- This fastener closes the frame of a handbrake lever and forms the core of its pivot.
- From right to left it passes through a 2.5 mm bracket, a 20.5 mm steel sleeve, a 4 mm hardened sector and a 2.5 mm bracket: 29.5 mm in all.
- All four have 7 mm bores. The lever turns on the sleeve, which must stay clamped for the car's life.
- Up to 3.2 kN across the axis, from the brake cables and the ratchet.
- Its right end stays in sight in the car.
- One per lever, 300,000 a year; the cabin can be damp.

The joint is never opened, so a rivet does what a bolt, washer and lock nut would do, in one piece. It is cold headed in one blow from 23MnB4 and zinc plated, and its tail is upset at assembly.

The shank is 6.9 mm, which drops through the 7 mm bores. Even if one shear plane took everything, 3,200 N / 37 mm² is under 90 MPa. The clamped sleeve keeps bending off the shank.

The head is 15.5 mm across and 2 mm thick, to spread the clamp over the soft bracket. A 6 mm pip with a dimple stands 2 mm higher. On the left the tail spreads to a flat head of about 10 mm.

CAD program (CadQuery, mm):

```python
"""Pivot rivet."""

import cadquery as cq

SHEET = 2.5
PLAY = 0.1
PAD_Z = -11.5
SIDE_Z = 15.5
PIVOT_D = 7
HEAD_D, HEAD_T, PIP_D, PIP_H = 15.5, 2, 6, 2


def outline(corners):
    """A sketch through corners, each rounded by its third number."""
    points = [c[:2] for c in corners]
    sketch = cq.Sketch().polygon([*points, points[0]])
    for x, y, r in (c for c in corners if len(c) == 3):
        sketch.reset().vertices(cq.selectors.NearestToPointSelector((x, y, 0))).fillet(r)
    return sketch.reset()


def shank(hole, play=PLAY):
    return (hole - play) / 2


def pip_head(z, radius):
    """The (r, z) of a flat head that bears at z, with its dimpled pip."""
    top = z + HEAD_T
    return [(0, top + PIP_H - 0.7), (0.8, top + PIP_H - 0.7), (1.5, top + PIP_H), (PIP_D / 2 - 0.3, top + PIP_H, 0.8), (PIP_D / 2, top, 0.3),
            (radius, top, 0.9), (radius, z, 0.3)]


PIVOT_RIVET = [*pip_head(SIDE_Z, HEAD_D / 2), (shank(PIVOT_D), SIDE_Z), (shank(PIVOT_D), PAD_Z - SHEET)]
profile = PIVOT_RIVET

r, z = profile[-1]
result = (
    cq.Workplane("XZ")
    .placeSketch(outline([*profile, (1.5 * r, z), (1.5 * r, z - 0.6 * r, 0.4 * r), (0, z - 0.6 * r)]))
    .revolve(360, (0, 0, 0), (0, 1, 0))
)
```
